Datum: middle of the opening, x across, y toward the tail.
- Closes the avionics opening in a delivery drone's belly and carries the units there, so that they come down together.
- Opening: 184 x 112 mm, corners R6, in a 2 mm plate. A foam gasket seals the joint to IP65.
- Below hangs a laser scanner on 20 mm posts, with M3 threads on a 44 mm square about (0, -18).
- An antenna with a 6.35 mm bulkhead thread sits at (45, -46).
- A cable grommet for a 12 mm hole in 2 mm sheet sits at (-54, -18).
- Taped on top: pads of 80 x 36 mm at (0, 32), 30 x 50 at (72, -28) and 30 x 40 at (72, 30).
- Units weigh 0.34 kg; a hard landing at 145 m/s² makes that 49 N.
- Room: x ±119, y -70 to 73.
- 100 a year.

Everything on this hatch mounts to a flat face, so it is one laser-cut sheet with no bends. I take 6061-T6, anodised against rain, and 2 mm thick because the grommet is made for that.

The outline is 206 x 134 mm and overlaps the opening by 11 mm all round. That leaves 3.8 mm of rim on either side of a 3.4 mm screw hole on the straight edges, enough for the gasket to seal past the screws.

Ten M3 screws hold it, none more than 65 mm from the next, since a thin sheet bows between its screws and the foam needs pressure everywhere. With the hatch's own 0.15 kg, a hard landing pulls with 71 N, or 7 N a screw.

The scanner gets four 3.4 mm holes, the antenna one of 6.5 mm and the grommet one of 12 mm, all cut in the same pass. The scanner's and the antenna's holes open into the bay inside the gasket, with 0.4 and 0.15 mm of play round the threads, and left open they would miss IP65. So neutral-cure silicone goes under the four scanner screws' heads and round the antenna's thread as they are fitted; the acetic kind gives off acid that corrodes copper in a closed bay. Whoever changes the scanner or the antenna cleans off the old silicone and seals the holes afresh.

The model, in CadQuery:

```python
"""Front hatch. Comes down with the flight controller, the radio, the heading receiver, the scanner and the rod antenna on it.

Origin in the middle of the frame, 94 mm toward the tail from the middle of the opening, on the hatch's underside; z up.
"""

import cadquery as cq

SIDES = (-1, 1)
M3_CLEAR = 3.4
PLATE_T = 2
FRONT_HATCH = (-94, 112)
HATCH_W = 184
HATCH_CORNER = 6
HATCH_RIM = 11
ROD_AT = (45, -140)
SCANNER_Y = -112
SCANNER_SCREW = 22
GROMMET_D = 12
HATCH_GROMMET = (-54, -112)


def mirrored(x, y):
    return [(i * x, j * y) for i in SIDES for j in SIDES]


def hatch_screws(hatch):
    middle, length = hatch
    x, y = (HATCH_W + HATCH_RIM) / 2, (length + HATCH_RIM) / 2
    return [(dx, middle + dy) for dx, dy in mirrored(x - 1, y - 1) + mirrored(x / 3, y) + [(-x, 0), (x, 0)]]


SCANNER_HOLES = [(x, SCANNER_Y + y) for x, y in mirrored(SCANNER_SCREW, SCANNER_SCREW)]


def hatch_plate(hatch):
    middle, length = hatch
    return (
        cq.Workplane("XY", origin=(0, middle, 0))
        .rect(HATCH_W + 2 * HATCH_RIM, length + 2 * HATCH_RIM)
        .extrude(PLATE_T)
        .edges("|Z")
        .fillet(HATCH_CORNER)
        .faces(">Z")
        .workplane(origin=(0, 0, PLATE_T))
        .pushPoints(hatch_screws(hatch))
        .hole(M3_CLEAR)
    )


hatch = (
    hatch_plate(FRONT_HATCH)
    .faces(">Z")
    .workplane(origin=(0, 0, PLATE_T))
    .tag("top")
    .pushPoints(SCANNER_HOLES)
    .hole(M3_CLEAR)
    .workplaneFromTagged("top")
    .pushPoints([HATCH_GROMMET])
    .hole(GROMMET_D)
    .workplaneFromTagged("top")
    .pushPoints([ROD_AT])
    .hole(6.5)  # SMA bulkhead, 6.5; it and the scanner's screws are fitted with silicone
)

result = hatch
```
